A camera lift's screw shaft is driven by this gear at 109 rpm, from an idler that turns at 170 rpm. The idler has 36 teeth of module 1.25 and 20 degrees, 57.5 from the shaft's axis, and its teeth lie 5 to 11 above the shaft's bearing. The shaft end is 10 across and 7.4 long, with a 3 mm key and an M4 thread in its end. A 4 mm plate with a 20.5 hole surrounds the shaft from the bearing's top face upward, with sensor leads lying in slots in it. The gear turns inside a ring of 78 bore, which is open toward the idler. Peak torque is 6 N m, in short runs a few times an hour. 120 gears a year.

Centres of 57.5 at module 1.25 make 92 teeth in all, so this gear has 56. Its tip diameter is 72.5, which leaves 2.75 to the surrounding ring.

At 6 N m the tooth force is 6 / 0.035 = 171 N. On a 6 mm face that bends the tooth root with about 55 MPa, which plain C45 takes without hardening. The blank is turned and bored, the teeth hobbed, the keyway broached, and the whole blackened against rust.

A hub 16 across and 5 high stands on the bearing's inner ring and passes the plate's hole. It lifts the teeth 1 clear of the plate and the leads in it. From above, a 14 recess goes down to 7.6, just over the shaft's end, so that washer and end screw clamp the gear and their heads stay below its top face.

The model, in CadQuery:

```python
"""Lift gear."""

import math
import cadquery as cq

MODULE = 1.25
TEETH = 56
BACKLASH = 0.1
GEAR_HUB, GEAR_FACE, GEAR_BORE, GEAR_SEAT = 5, 6, 10, 7.6
KEY_W = 3


def tip_radius(teeth):
    return MODULE * (teeth + 2) / 2


def gear_blank(teeth):
    tip, top = tip_radius(teeth), GEAR_HUB + GEAR_FACE
    return [(GEAR_BORE / 2, 0), (8, 0), (8, GEAR_HUB), (tip, GEAR_HUB), (tip, top), (7, top), (7, GEAR_SEAT), (GEAR_BORE / 2, GEAR_SEAT)]


KEYWAY_W, KEYWAY_TO = KEY_W + 0.04, GEAR_BORE / 2 + 1.4  # DIN 6885, D10


def tooth_gap(teeth):
    """The gap between two involute teeth of 20 degrees, centred on +x."""
    pitch, root = MODULE * teeth / 2, MODULE * (teeth / 2 - 1.25)
    base = pitch * math.cos(math.radians(20))
    outer = tip_radius(teeth) + 0.2

    def flank(r, side):
        roll = math.acos(min(1, base / r))
        angle = (math.pi * MODULE / 4 + BACKLASH / 2) / pitch + math.tan(roll) - roll - math.tan(math.radians(20)) + math.radians(20)
        return r * math.cos(angle), side * r * math.sin(angle)

    return (
        cq.Workplane("XY")
        .moveTo(*flank(root, -1))
        .threePointArc(flank(pitch, -1), flank(outer, -1))
        .lineTo(*flank(outer, 1))
        .threePointArc(flank(pitch, 1), flank(root, 1))
        .close()
        .extrude(GEAR_FACE)
    )


def gear_teeth(teeth, z):
    gap = tooth_gap(teeth).val()
    return (
        cq.Workplane("XY", origin=(0, 0, z))
        .polarArray(0, 180 / teeth, 360, teeth)
        .eachpoint(lambda loc: gap.moved(loc), useLocalCoordinates=True)
    )


teeth = TEETH

keyway = cq.Workplane("XY").box(KEYWAY_TO, KEYWAY_W, GEAR_SEAT, centered=(False, True, False))

result = (
    cq.Workplane("XZ")
    .polyline(gear_blank(teeth))
    .close()
    .revolve(360, (0, 0, 0), (0, 1, 0))
    .cut(gear_teeth(teeth, GEAR_HUB))
    .cut(keyway)
)
```
